A toy motorcycle needs its handlebar and instrument console, for looks and to give the rider something to hold. The datum is the centre of a 2.5 mm hole in the hood's flat seat; the recess round it is 10.1 mm wide at 2.6 mm ahead of the hole and narrows to 6.1 mm at 5.8 mm ahead, while the fuel tank's cover stands 5 mm behind. The rider's hands, about 4.4 mm wide, come down from above with 3.6 mm grooves, centred about 11.7 mm each side, 5.8 mm above the seat and 0.4 mm behind the hole. It sees splashes, crashes and children's fingers, and 100,000 are made a year.

Console and bar form one ABS moulding, so there is no joint between them to break in a crash. The bar is 3.4 mm thick, to sit in the rider's grooves, and 27.6 mm long, to end about flush with the outside of each hand. Its ends are rounded.

The mould parts along the bar's middle. The console narrows both ways from that line, so it releases without slides. It stands 8.8 mm above the seat and is hollow from below with sides of about 1.1 mm, which saves weight. The top stays 2.7 mm thick and may show a slight sink mark. At the front it slopes down close over the hollow's upper edge. If that edge were square, only about 0.5 mm would be left there, too thin for crashes, and less than 1 mm along the sides. So the mould's core has a 1 mm bevel all round its top, which keeps the wall there at least 1 mm thick.

A 2.3 mm peg reaches 2 mm below the seat. It places the part while the glue sets, and the recess keeps it from turning.

The part in CadQuery (millimetres):

```python
"""Handlebar. x points forward, y to the left and z up; the brief's datum, the hole's centre on the seat, is at (20, 0, 56.4)."""

import math
import cadquery as cq

WALL = 1
DRAFT = 1
RIB_DRAFT = 0.6
CORE_BEVEL = 1  # round the top of the hollow, where the console's upper faces slope in over it
CONSOLE = [(15.8, 4.6), (22.6, 5), (25.8, 3)]
CONSOLE_CAP = [(16.6, 3), (20.6, 3.2), (21.6, 2)]
CONSOLE_Z, CONSOLE_TOP, CONSOLE_PEG_X, PEG_D = 56.4, 65.2, 20, 2.4
BAR_X, BAR_Z, BAR_D, BAR_Y = 19.6, 62.2, 3.4, 13.8


def slope(angle):
    return math.tan(math.radians(angle))


def both_sides(half):
    """A whole outline from the corners of its left half."""
    return [(x, -y) for x, y in half] + half[::-1]


def post(x, y, d, z0, z1, angle=RIB_DRAFT):
    """A round boss or core pin, d across at z1 and wider toward z0."""
    return (
        cq.Workplane("XZ", origin=(x, y, 0))
        .polyline([(0, z0), (d / 2 + abs(z1 - z0) * slope(angle), z0), (d / 2, z1), (0, z1)])
        .close()
        .revolve(360, (0, 0, 0), (0, 1, 0))
    )


core = (
    cq.Workplane("XY", origin=(0, 0, CONSOLE_Z))
    .polyline(both_sides(CONSOLE))
    .close()
    .offset2D(-(WALL + 0.1), "intersection")
    .extrude(BAR_Z + 0.3 - CONSOLE_Z, taper=DRAFT)
    .faces(">Z")
    .edges()
    .chamfer(CORE_BEVEL)
)

skirt = (
    cq.Workplane(cq.Plane(origin=(0, 0, BAR_Z), xDir=(1, 0, 0), normal=(0, 0, -1)))
    .polyline(both_sides(CONSOLE))
    .close()
    .extrude(BAR_Z - CONSOLE_Z, taper=DRAFT)
)

cap = (
    cq.Workplane("XY", origin=(0, 0, BAR_Z))
    .polyline(both_sides(CONSOLE))
    .close()
    .workplane(offset=CONSOLE_TOP - BAR_Z)
    .polyline(both_sides(CONSOLE_CAP))
    .close()
    .loft(ruled=True)
)

bar = (
    cq.Workplane("XZ", origin=(BAR_X, 0, BAR_Z))
    .circle(BAR_D / 2)
    .extrude(BAR_Y, both=True)
    .edges("%CIRCLE")
    .edges("<Y or >Y")
    .fillet(0.8)
)

handlebar = (
    skirt.union(cap)
    .union(bar)
    .cut(core)
    .union(post(CONSOLE_PEG_X, 0, PEG_D - 0.1, BAR_Z + 0.5, CONSOLE_Z - 2))
)

result = handlebar
```
